The windings of a 480 V transformer need a former that holds them, insulates them from the core and guides their ends out.

Datum is the centre of the core's leg, which measures 82 mm in x and 44.4 mm in y. The lined window is 66.1 mm high, and its outer wall is at y ±44.15. Leave 2.4 mm there for wrapping and packing.

Windings and insulation build up 17.75 mm thick and need 62 mm of height. Six sleeved wire ends leave upwards, beyond the core's ends:

- 1.6 mm sleeves at x −46.2, y 20.4; x −51.5, y 6.8; x −46.6, y −6.8; and x −50.6, y −20.4
- 2.6 mm sleeves at x 57.7, y ±20.4

These ends stay long while winding goes on, so they can't be threaded through holes. Expect 120 °C in service. The plastic must be self-extinguishing. We make 20,000 a year.

Glass-filled, flame-retardant PBT stands 120 °C, and injection moulding makes tube and cheeks in one piece, with no joint for a surface path to the core.

The bore is 82.7 × 44.8 mm at its waist, which leaves 0.7 and 0.4 mm of play on the leg. It opens by 0.5° toward both ends, so each mould half draws its own core.

The tube wall is 1.6 mm at the waist and the cheeks are 1.75 mm at their thickest. Overall height is 65.5 mm, 0.6 mm less than the window, with 62 mm between the cheeks. They reach y ±41.75, which leaves the 2.4 mm asked for.

Two slides form the winding room and part toward ±y. The cheeks therefore thin toward their long rims, and the tube's end faces have a slight ridge in the middle.

Six slots, 3.2 mm wide, run from the wire ends out to the upper cheek's rim, so each long end is simply laid in from outside.

CAD program (CadQuery, mm):

```python
"""Bobbin."""

import cadquery as cq
from math import copysign, radians, tan

PLAY = 0.1
TONGUE = 44.4
STACK = 82
LEG = TONGUE / 2
CORE_W = 6 * LEG
BORE_L, BORE_W, BORE_R, BORE_DRAFT = STACK + 0.7, TONGUE + 0.4, 0.5, 0.5  # at the waist
COIL_H, CHEEK_T, LEAD_SLOT = 65.5, 1.75, 3.2
PAPER_H = COIL_H - 2 * CHEEK_T
MARGIN = {"inner primary": 2.5, "outer primary": 7, "secondary": 2}
SLEEVE = {"inner primary": 1.6, "outer primary": 1.6, "secondary": 2.6}  # across the PTFE sleeves on the wire's ends
LEAD_BUILD = {"inner primary": 4.7, "outer primary": 9, "secondary": 16}  # how far from the bore they come out
BELLY = 0.14  # the turns cross at the coil's ends, which bow out by this share of their build; the sides are pressed flat
THICK = {"tube": 1.6, "inner primary": 4, "interlayer": 0.25, "outer primary": 5, "barrier": 0.8, "secondary": 7.7, "wrap": 0.4}
BUILD = sum(THICK.values()) - THICK["wrap"]  # outward from the bore, up to the wrap
DRAFT = 0.6
LEAN = tan(radians(DRAFT))
BAYS = 4
PITCH = 13.6
BAY_Y = [(k - (BAYS - 1) / 2) * PITCH for k in range(BAYS)]


def girth(build, height):
    """The coil's outline at a build over its bore. The tube's ends are ridged, for the draft of its slides."""
    x, y = BORE_L / 2 - BORE_R, BORE_W / 2 - BORE_R
    belly = x + BELLY * build
    outline = cq.Workplane("XY", origin=(0, 0, -height / 2)).moveTo(-x, -y).lineTo(x, -y)
    if build > THICK["tube"]:
        outline = (
            outline.threePointArc((belly, 0), (x, y))
            .lineTo(-x, y)
            .threePointArc((-belly, 0), (-x, -y))
        )
    else:
        outline = outline.lineTo(belly, 0).lineTo(x, y).lineTo(-x, y).lineTo(-belly, 0)
    return outline.close().offset2D(BORE_R + build).extrude(height)


def lead_out(name, side, y):
    """Where an end of a winding leaves the coil, bedded in its margin tape."""
    build = LEAD_BUILD[name]
    return name, side * (BORE_L / 2 + build + BELLY * build * (1 - (2 * y / BORE_W) ** 2)), y


LEADS = {"H1": (*lead_out("inner primary", -1, BAY_Y[3]), 1), "H3": (*lead_out("outer primary", -1, BAY_Y[2]), 2),
         "H2": (*lead_out("inner primary", -1, BAY_Y[1]), 3), "H4": (*lead_out("outer primary", -1, BAY_Y[0]), 4),
         "X1": (*lead_out("secondary", 1, BAY_Y[3]), 8), "X2": (*lead_out("secondary", 1, BAY_Y[0]), 5)}


def lead_ways(names, width):
    """A slot outward from each lead of these windings."""
    return (
        cq.Workplane("XY", origin=(0, 0, COIL_H / 2))
        .pushPoints([(x + copysign((LEG - SLEEVE[name]) / 2 - PLAY, x), y) for name, x, y, _ in LEADS.values() if name in names])
        .slot2D(LEG, width)
        .extrude(-CHEEK_T)
    )


def winding_room():
    """All that lies between the bobbin's cheeks, which have draft toward both sides."""
    wide = PAPER_H / 2 + LEAN * CORE_W
    return (
        cq.Workplane("YZ", origin=(-CORE_W, 0, 0))
        .polyline([(0, -PAPER_H / 2), (CORE_W, -wide), (CORE_W, wide),
                   (0, PAPER_H / 2), (-CORE_W, wide), (-CORE_W, -wide)])
        .close()
        .extrude(2 * CORE_W)
        .cut(girth(THICK["tube"], 2 * COIL_H))
    )


half_bore = (
    cq.Workplane("XY")
    .rect(BORE_L - 2 * BORE_R, BORE_W - 2 * BORE_R)
    .offset2D(BORE_R)
    .extrude(COIL_H / 2, taper=-BORE_DRAFT)
)

bobbin = (
    girth(BUILD, COIL_H)
    .cut(winding_room())
    .cut(half_bore)
    .cut(half_bore.mirror("XY"))
)
# Slots for the leads in the upper cheek, open to the rim
bobbin = bobbin.cut(lead_ways(MARGIN, LEAD_SLOT))

result = bobbin
```
